- Holds a gear motor on the deck of an exoskeleton's joint drive, and carries the rear bearing of its pinion.
- Datum: motor axis and motor face; x across, y up from the deck.
- Motor: 42 mm body, 22.94 mm spigot 3 mm long, four M4 threads on a 35 mm circle at 45°.
- Bearing: drawn cup, 23 mm outside, 12 mm long, directly ahead of the spigot.
- Deck: 24 mm below the axis. M5 screws come up at x = ±31 and 4 mm dowels at x = ±20, all 8 mm ahead of the motor face.
- A bearing hood seats 16 mm ahead of the motor face. It is located by 4 mm dowels at (±19.5, 1) and held by the two upper motor screws.
- Loads: 35 N m motor reaction; 1.5 kN on the bearing. With what the hood brings, the foot holds the pinion's whole tooth force: 3.57 kN sideways, 1.26 kN up and 0.32 kN back towards the motor, 14 mm above the deck and 27 mm ahead of the motor face.
- Room: x within ±38.5, and 23 mm above the axis.
- Needed: 240 a year.

The bearing and the motor spigot must share one axis, so one bore does both jobs. It runs straight through at 22.96 mm, tight for the drawn cup and close on the spigot. The 16 mm depth holds 12 mm of bearing and 3 mm of spigot, with 1 mm between them.

The motor's 35 N m reaches the foot as the pinion's tooth force. The upward and backward parts tip the bracket over the foot's rear edge, 8 mm behind the screws, with 1.26 × 27 + 0.32 × 14 = 38.5 N m. That is 38.5 / 0.008 = 4.8 kN, or 2.4 kN a screw. The sideways part tips it with 3.57 × 14 = 50 N m. Its foot is 74 mm wide, and the screws stand 62 mm apart, so the one on the lifting side sees up to 50 / 0.062 = 0.8 kN more, 3.2 kN in all. An M5 screw of class 8.8 holds 6.6 kN even with a countersunk head. The M5 threads are 12.5 mm deep, two and a half diameters, which suits aluminium.

Screws alone would let the pinion shift in its mesh, so two reamed dowel holes in the foot fix the bracket to the deck. Two more in the face place the hood.

It is milled from 6061-T6: one profile cut from the front, with the bore and face holes in the same setting. The foot's holes are then drilled in a jig.

CAD program (CadQuery, mm):

```python
"""ReWalk motor bracket."""

import cadquery as cq

PITCH = {3: 0.5, 4: 0.7, 5: 0.8, 6: 1}  # ISO metric coarse
CLEARANCE = {3: 3.4, 4: 4.5, 5: 5.5, 6: 6.6}  # ISO 273 medium
DOWEL_GRIP = 0.03  # a hole that holds a dowel pin is reamed so much under size
DECK_Z = 15
MOTOR_Z = 39
MOTOR_PCD = 35
BRACKET_T = 16
BRACKET_SCREW_X = 31
NEEDLE_OD = 23
HOOD_DOWELS = [(-19.5, 1), (19.5, 1)]
NEEDLE_SEAT = NEEDLE_OD - 0.04


def both_sides(*corners):
    """The corners, then their mirror image in x."""
    return [*corners, *[(-x, y) for x, y in reversed(corners)]]


def tight(size):
    return round(size - DOWEL_GRIP, 2)


BRACKET_SCREWS = [(side * BRACKET_SCREW_X, 0) for side in (-1, 1)]
BRACKET_DOWELS = [(side * 20, 0) for side in (-1, 1)]

foot = DECK_Z - MOTOR_Z
bracket = (
    cq.Workplane("XY")
    .polyline(both_sides((BRACKET_SCREW_X + 6, foot), (BRACKET_SCREW_X + 6, -6), (25, 0), (18, 19)))
    .close()
    .extrude(-BRACKET_T)
)
for y, radius in [(-6, 4), (0, 8), (19, 5)]:
    bracket = bracket.edges("|Z").filter(lambda e: abs(e.Center().y - y) < 0.1).fillet(radius)

bracket = (
    bracket.copyWorkplane(cq.Workplane("XY"))
    .pushPoints([(0, 0)])
    .hole(NEEDLE_SEAT)
    .polarArray(MOTOR_PCD / 2, 45, 360, 4)
    .hole(CLEARANCE[4])
    .pushPoints(HOOD_DOWELS)
    .hole(tight(4))
)

# threads and dowels in the foot
bracket = (
    bracket.copyWorkplane(cq.Workplane("XZ", origin=(0, foot, -BRACKET_T / 2)))
    .pushPoints(BRACKET_SCREWS)
    .hole(5, 12.5)
    .pushPoints(BRACKET_SCREWS)
    .hole(5 - PITCH[5], 12.5 + 2 * PITCH[5])
    .pushPoints(BRACKET_DOWELS)
    .hole(tight(4), 8)
)

result = bracket
```
